In a rising-cage terminal, a wire can be pushed in below a half-raised cage and never be clamped; this piece has to prevent that. It travels with the steel cage, whose underside is 12 mm long and 12.2 mm wide, flat over the middle 6.2 mm, and which rises 8.45 mm. With the cage at its lowest, the wire's throat, 8.2 mm wide, begins 2.1 mm above that underside and 0.1 mm in front of the cage's front face. Below the cage its cell is open for 4 mm; a pocket 9.6 mm wide, from 0.2 mm in front of the front face to 1.4 mm behind it, goes on down to 6.1 mm from the underside. The thinnest wire is 2.5 mm², about 2 mm across. Make 180,000 a year.

An apron that hangs from the cage closes whatever gap the cage leaves as it climbs. I bend it from 0.8 mm DC01 strip: a 9 mm leg, spot welded under the cage, and an apron flush with the cage's front.

The apron reaches 5.9 mm below the cage, which just fits the pocket when the terminal is open. With the cage fully up, its edge stands 2.55 mm above the starting level, while the throat begins at 2.1 mm. The slit left is 0.45 mm, too small for a 2 mm wire.

At 8.6 mm it is wider than the throat by 0.2 mm a side. One width throughout means that the strip is only sheared and bent once. It is welded on before the cage is case-hardened and zinc plated, so both get one finish and the weld is covered.

The model, in FreeCAD:

```python
"""Wire guard. An apron that rises with the cage and shuts the entry under it.

Drawn with the cage at its lowest: the cage's underside is at z = 13.3, its front face at x = 40.5 and its middle at y = 0.
"""

import math

import FreeCAD as App
import Part
from FreeCAD import Vector

SCREW_X = 34.5
CAGE_T = 2
CAGE_L = 12
CAGE_Z = 15.3
GUARD_T, GUARD_W, GUARD_Z = 0.8, 8.6, 7.4
GUARD_X = SCREW_X + (CAGE_L - GUARD_T) / 2
GUARD_LINE = [(SCREW_X - 3, CAGE_Z - CAGE_T - GUARD_T / 2), (GUARD_X, CAGE_Z - CAGE_T - GUARD_T / 2), (GUARD_X, GUARD_Z)]


def bent(line, thickness, radius):
    """The edge view of a strip, bent about its middle line with this inner radius."""
    start, corner, end = line
    cx = corner[0] - radius - thickness / 2
    cz = corner[1] - radius - thickness / 2
    outer = radius + thickness

    def arc_points(r):
        d = r * math.sqrt(0.5)
        return [Vector(cx, 0, cz + r), Vector(cx + d, 0, cz + d), Vector(cx + r, 0, cz)]

    o1, o2, o3 = arc_points(outer)
    i1, i2, i3 = arc_points(radius)
    start_outer = Vector(start[0], 0, cz + outer)
    start_inner = Vector(start[0], 0, cz + radius)
    end_outer = Vector(cx + outer, 0, end[1])
    end_inner = Vector(cx + radius, 0, end[1])

    edges = [
        Part.LineSegment(start_outer, o1).toShape(),
        Part.Arc(o1, o2, o3).toShape(),
        Part.LineSegment(o3, end_outer).toShape(),
        Part.LineSegment(end_outer, end_inner).toShape(),
        Part.LineSegment(end_inner, i3).toShape(),
        Part.Arc(i3, i2, i1).toShape(),
        Part.LineSegment(i1, start_inner).toShape(),
        Part.LineSegment(start_inner, start_outer).toShape(),
    ]
    return Part.Face(Part.Wire(edges))


line = GUARD_LINE
thickness = GUARD_T
radius = GUARD_T
width = GUARD_W

edge = bent(line, thickness, radius).translated(Vector(0, -width / 2, 0))
strip = edge.extrude(Vector(0, width, 0))

result = strip
Part.show(result)
```
